The lithium pouch cell in our toy quadcopter rattles unless something presses it against the roof of its compartment. That something is your part; it sits on the inside of the battery door.

The cell is 20 x 38 mm and nominally 7.5 mm thick, but deliveries and ageing give anything from 7 to 8 mm. Measured from the door's floor, the cell's underside is then 2.5 mm up for the thinnest and 1.5 mm for the thickest. The flat floor is 13.3 mm wide between two ribs and about 35 mm long.

The part must stay on the door when a child opens it, and must never dent the pouch. The door's small latch has to close against it with a light push. Indoor use, 100,000 a year.

A moulded spring would press on one spot of a soft pouch, and it could hardly cover a gap that varies by 1 mm. A block of soft polyurethane foam does both, and is die cut from self-adhesive sheet, so it stays on the door.

Thickness settles the rest. At 3 mm the foam is squeezed by 0.5 mm under the thinnest cell and by 1.5 mm, half its height, under the thickest. A 2 mm sheet would not reach the thinnest cell at all.

The pad is 12 mm wide, which leaves about 0.7 mm to each rib for placing it by hand. At 20 mm long it covers about half the cell's length, which spreads the pressure but keeps the push on the latch light. The corners have a 1 mm radius, so they are less likely to lift and peel.

CAD program (OpenSCAD, mm):

```openscad
// Foam pad.

$fn = 96;

PAD_W = 12;
PAD_L = 20;
PAD_CORNER = 1;
PAD_T = 3;

module rounded_rectangle(w, l, r) {
    offset(r = r)
        square([w - 2 * r, l - 2 * r], center = true);
}

linear_extrude(height = PAD_T)
    rounded_rectangle(PAD_W, PAD_L, PAD_CORNER);
```
